Below the bed of a small belt conveyor, fingers must be kept out of the pulleys' nips and off the returning belts; a 12 mm finger is the test. The belts' top run moves toward the drive shaft. The datum is the drive shaft's axis at the middle belt. The idler shaft is 1068 mm behind it and can be moved 8 mm closer or 6 mm away. Both shafts are 20 mm thick. Each carries three 50 mm pulleys, 54 mm wide and 72 mm from middle to middle, with 1.5 mm belts, and the outermost pulleys' 35 mm hubs end 115 mm to either side. In one of the two gaps between the pulleys there is no hub, only the shaft. The bed's underside is 18.5 mm above the axis. Two 20 mm square cross bars, 248 and 798 mm behind the drive shaft, have their undersides 1.5 mm below the axis; the guard hangs from them. In front of the drive shaft the bed itself closes the gaps between and beside the pulleys from above, as far as 20 mm ahead of the axis. The guard carries only itself and paper dust. Make 100 a year.

I enclose everything from below in one tray of 1.5 mm DC01, 1137 x 243 mm and 51 high. Its floor clears the returning belts by 6 mm. Its end walls stand 3.5 mm from the belts, at the rear with the idler fully out. The sides reach to 1.5 mm under the bed.

The shafts drop in from above, so the side walls are notched. At the idler the notch is 38 mm long and leaves 2 mm beside the shaft at both ends of its travel. At the drive it is 44 mm. The 35 mm hubs stand just behind these notches and close them: at shaft height the widest gap left is 8.5 mm, less than the finger. If the idler notches were 38 mm long right up to the bed, it would grow to 12.1 mm in their upper corners at the ends of the travel, and the 12 mm finger would just go in. So from 12 mm above the axis upward they are only 24 mm long, centred 1068 mm behind the drive shaft. The idler still drops in there, and about 10 mm is left in the notches' corners; that spot must be tested.

Two more pairs of notches fit the cross bars with 0.3 mm each side, and there the tray is welded on. In front of the drive shaft's pulleys the front wall has three cut-outs, 54 mm wide and down to shaft height. The belts can be touched there as they turn down, but the 3.5 mm gap that they run into is too narrow for a finger. Between and beside the pulleys the walls ahead of the shaft keep their full 51 mm, except for the 44 mm notches. If they ended at shaft height there too, a 12 mm finger would slant in over the front wall, under the bed's edge, and down to the returning belts, since up to 20 mm is open between shaft and wall. The full height leaves 10 mm between wall and bed. The tray lifts in with its bars as one unit.

The part in FreeCAD (millimetres):

```python
"""Belt guard. Its floor lies on z = 0, the drive shaft's axis at x = -952 and z = 34, and the middle belt at y = 22. The walls reach up to the bed, but in front of the driving pulleys only to their shaft's height."""

import math
import FreeCAD as App
import Part
from FreeCAD import Vector

RUNNING = 0.3  # play on each side of a cross bar in its notch
EDGE_BREAK = 0.3  # where a hand meets a piece that isn't tumbled: blanks and tube ends are brushed, turned rims chamfered
RELIEF_EDGE = 8  # shorter edges of a tray lie inside its corners' bend reliefs
RAIL_W = 40
FRAME_HALF = 225
FRAME_INNER = FRAME_HALF - RAIL_W
LEG_T = 4
INNER_HALF = FRAME_INNER - LEG_T
COVER_T = 1.5
BAR = 20
BED_BAR_X = (-1750, -1200)
SHAFT_X = (-2020, -952)
SHAFT_Z = 789
SHAFT_D = 20
PULLEY_D = 50
PULLEY_W = 54
BELT_Y = (-50, 22, 94)
BELT_T = 1.5
BED_T = 6
PAN_Y, PAN_GAP, PAN_DROP, PAN_H, PAN_NOTCH = (-100, 143), 3.5, 34, 51, (24, 44)  # guard round pulleys and returning belts
TENSION = (-8, 6)
Z = Vector(0, 0, 1)


def both(size):
    return -size, size


def block(xs, ys, zs):
    return Part.makeBox(xs[1] - xs[0], ys[1] - ys[0], zs[1] - zs[0], Vector(xs[0], ys[0], zs[0]))


def folded(length, t, r):
    """A bend along x that leads from the floor's edge at y = 0 up to a flange, with r inside."""
    out, s = r + t, math.sqrt(0.5)
    outer = Part.Arc(Vector(0, -out, out), Vector(0, -out * s, out - out * s), Vector(0, 0, 0))
    inner = Part.Arc(Vector(0, 0, t), Vector(0, -r * s, out - r * s), Vector(0, -r, out))
    section = Part.Wire([
        outer.toShape(),
        Part.makeLine(Vector(0, 0, 0), Vector(0, 0, t)),
        inner.toShape(),
        Part.makeLine(Vector(0, -r, out), Vector(0, -out, out)),
    ])
    return Part.Face(section).extrude(Vector(length, 0, 0))


def tray(xs, ys, depth, t, r):
    """A rectangular sheet on z = 0 with a flange folded up on each side."""
    out = r + t
    (x0, x1), (y0, y1) = (xs[0] + out, xs[1] - out), (ys[0] + out, ys[1] - out)
    floor = [Vector(x0, y0, 0), Vector(x1, y0, 0), Vector(x1, y1, 0), Vector(x0, y1, 0)]
    ear = r - 0.2 * t  # they close the corners
    sides = []
    for k, a in enumerate(floor):
        length = (floor[(k + 1) % 4] - a).Length
        flange = block((-ear, length + ear), (-out, -r), (out, depth))
        side = folded(length, t, r).fuse(flange)
        sides.append(side.transformed(App.Placement(a, App.Rotation(Z, 90 * k)).toMatrix()))
    return block((x0, x1), (y0, y1), (0, t)).multiFuse(sides).removeSplitter()


def break_edges(part, low, by, least=0):
    """Breaks the cut edges of the flanges, which begin at the height low, on both faces. Edges shorter than least are left."""
    return part.makeChamfer(by, [e for e in part.Edges if e.Length > least and e.CenterOfMass.z > low + 0.01])


BED_TOP = SHAFT_Z + PULLEY_D / 2 - 0.5
BAR_PLACES = {"bed": [(x, BED_TOP - BED_T - BAR / 2) for x in BED_BAR_X]}
PAN_X = [x + way * (PULLEY_D / 2 + BELT_T + PAN_GAP + COVER_T) for x, way in zip((SHAFT_X[0] - TENSION[1], SHAFT_X[1]), (-1, 1))]

pan = tray(PAN_X, PAN_Y, PAN_H, COVER_T, COVER_T)
notches = []
for x, notch, high, (inward, outward) in zip(SHAFT_X, PAN_NOTCH, (PAN_DROP + SHAFT_D / 2 + 2, PAN_H), (TENSION, (0, 0))):
    notches.append(block((x - notch / 2 - outward, x + notch / 2 - inward), both(INNER_HALF), (PAN_DROP - SHAFT_D / 2 - 3, high)))
for y in BELT_Y:  # in front of the driving pulleys, where the belts turn down
    notches.append(block((SHAFT_X[1], SHAFT_X[1] + PULLEY_D), (y - PULLEY_W / 2, y + PULLEY_W / 2), (PAN_DROP, PAN_H)))
for x, z in BAR_PLACES["bed"]:
    notches.append(block((x - BAR / 2 - RUNNING, x + BAR / 2 + RUNNING), both(INNER_HALF), (z - BAR / 2 - SHAFT_Z + PAN_DROP, PAN_H)))
for notch in notches:
    pan = pan.cut(notch)
pan = break_edges(pan.removeSplitter(), 2 * COVER_T, EDGE_BREAK, RELIEF_EDGE)
pan = pan.cut(block([SHAFT_X[0] + s for s in both(PAN_NOTCH[0] / 2)], both(INNER_HALF), (PAN_DROP, PAN_H)))  # the idler drops in here; its travel has room only below

result = pan
Part.show(result)
```
